This is the lower half of a ring round a robot's right shoulder, 300 a year, which carries a light hoop above it and turns with the arm. From a datum level with the roll axis and 15 mm outboard of it, with outboard as −x, y backwards and z up, it bolts flat to a yoke's web at x = −6.5 mm by four 2 mm pins at y, z = ±4, between which a 5.6 mm pivot head stands on the web, and it offers the hoop a face at y = −17 with 2 mm pins at x = ±4, z = 11. The yoke's front leg runs inside the ring at y = −15, its rear leg crosses the ring between z = −7.5 and 7.5, and the fixed servo cradle sweeps a 14.6 mm radius about the roll axis; loads are knocks only.

The arm's weight goes through the yoke, so this piece can be light: 1 mm aluminium 5052-H32, punched on the turret and bent on the press brake.

A 15 mm strip forms the ring's front, bottom and lower rear corner with three 45° bends. The front leg's inner face is at y = −16, 1 mm clear of the yoke. The rear end stops at z = −8.8, 1.3 mm below the yoke's other leg. The bottom's inner face is at z = −14. At its inboard edge, 7.5 mm from the roll axis, the cradle sweeps down to 12.5 mm, so 1.5 mm remains.

A flange rises from the bottom to lie against the web. Slots 1.2 mm wide on both sides free its bend from the strip. Its 6.2 mm middle hole goes round the pivot head, so the flange lies flat. Two ribs stiffen each slanting corner.

The part in CadQuery (millimetres):

```python
"""Right shoulder bracket."""

import math
import cadquery as cq

SHEET, BEND_R = 1, 1
WIDTH, END_R = 15, 3  # both strips, and the flange's corners
GRID = 8
HOLE = 2.2
HALF = GRID / 2
SQUARE = [(u, v) for u in (-HALF, HALF) for v in (-HALF, HALF)]
SHOULDER = 5.5  # the 45 degree corner of yokes and hoops
RIB_L, RIB_W, RIB_R, RIB_H, RIB_PITCH = 2.8, 1, 0.4, 0.5, 5  # top of a pressed rib
FORK_R = 1
CHEST_ROWS = (28, 36, 44)
ROLL_Z = 33
RING_HALF = 18
RING_BOTTOM = -15
RING_ROW, RING_EYE = CHEST_ROWS[-1] - ROLL_Z, 1.5
RING_PINS = [(s * HALF, RING_ROW) for s in (-1, 1)]
RING_HOLES = [(0, RING_EYE), *[(s * HALF, RING_ROW - 2 * GRID) for s in (-1, 1)]]
RELIEF_W = 1.2
RELIEF_L = 3.6
HEAD_HOLE = 6.2


def strip(plane, *corners):
    """The section of a bent strip. The corners run along its outside, with the metal on their left."""
    start, *rest = [cq.Vector(*corner) for corner in corners]
    outside = []
    for corner, after in zip(rest, rest[1:]):
        into, out = (corner - start).normalized(), (after - corner).normalized()
        setback = (BEND_R + SHEET) * math.tan(into.getAngle(out) / 2)
        outside.append((start, corner - into * setback))
        start = corner + out * setback
    outside.append((start, rest[-1]))

    inside = []
    for a, b in reversed(outside):
        left = cq.Vector(0, 0, 1).cross((b - a).normalized()) * SHEET
        inside.append((b + left, a + left))

    section = cq.Workplane(plane)
    for i, (a, b) in enumerate(outside + inside):
        if i == 0:
            section = section.moveTo(a.x, a.y)
        elif i == len(outside):
            section = section.lineTo(a.x, a.y)
        else:
            section = section.tangentArcPoint((a.x, a.y), relative=False)
        section = section.lineTo(b.x, b.y)
    return section.close()


def pierce(body, plane, spots, d=HOLE):
    """Holes through the sheet that has one face on the plane."""
    return body.cut(plane.pushPoints(spots).circle(d / 2).extrude(SHEET + 0.1, both=True))


def emboss(body, plane, length, width, radius, height):
    """A form with 45 degree walls, pressed up through the sheet that lies on the plane."""
    base = (
        cq.Sketch()
        .rect(length + 2 * height, width + 2 * height)
        .vertices()
        .fillet(radius + height)
    )
    form = cq.Workplane(plane).workplane(offset=SHEET).placeSketch(base).extrude(height, taper=45)
    hollow = cq.Workplane(plane).placeSketch(base).extrude(height, taper=45)
    return body.union(form).cut(hollow)


def ribs(body, a, b):
    """Two stiffening ribs in the slant of a strip that runs from corner a to corner b."""
    start, end = cq.Vector(0, *a), cq.Vector(0, *b)
    along = (end - start).normalized()
    across = cq.Vector(1, 0, 0)
    for side in (-1, 1):
        middle = (start + end) * 0.5 + across * (side * RIB_PITCH / 2)
        plane = cq.Plane(middle, along, across.cross(along))
        body = emboss(body, plane, RIB_L, RIB_W, RIB_R, RIB_H)
    return body


def make_left_shoulder_bracket():
    """The left ring's lower half: its origin is level with the roll axis and 15 outboard of it, and +x is outboard. The right one is its mirror image."""
    side, knee = RING_HALF - SHEET, RING_BOTTOM + SHOULDER
    corners = [(-side, RING_ROW + HALF), (-side, knee), (SHOULDER - side, RING_BOTTOM), (side - SHOULDER, RING_BOTTOM), (side, knee)]
    flange = WIDTH / 2 - SHEET  # lies inside the roll yoke's web

    bracket = strip("YZ", *corners).extrude(WIDTH / 2, both=True)
    bracket = bracket.edges("|Y and >Z").fillet(FORK_R)
    relief = cq.Workplane("XY", origin=(WIDTH / 2, 0, RING_BOTTOM)).box(
        2 * RELIEF_L, WIDTH + 2 * RELIEF_W, 3 * SHEET
    )
    web = (
        strip("XZ", (0, RING_BOTTOM), (flange, RING_BOTTOM), (flange, WIDTH / 2))
        .extrude(WIDTH / 2, both=True)
        .edges("|X and >Z")
        .fillet(END_R)
    )
    bracket = bracket.cut(relief).union(web)

    bracket = pierce(bracket, cq.Workplane("XZ", origin=(0, -side, 0)), RING_PINS + RING_HOLES)
    bracket = pierce(bracket, cq.Workplane("YZ", origin=(flange, 0, 0)), SQUARE)
    bracket = pierce(bracket, cq.Workplane("YZ", origin=(flange, 0, 0)), [(0, 0)], HEAD_HOLE)
    bracket = ribs(bracket, *corners[1:3])
    bracket = ribs(bracket, *corners[3:5])
    return bracket


result = make_left_shoulder_bracket().mirror("YZ")
```
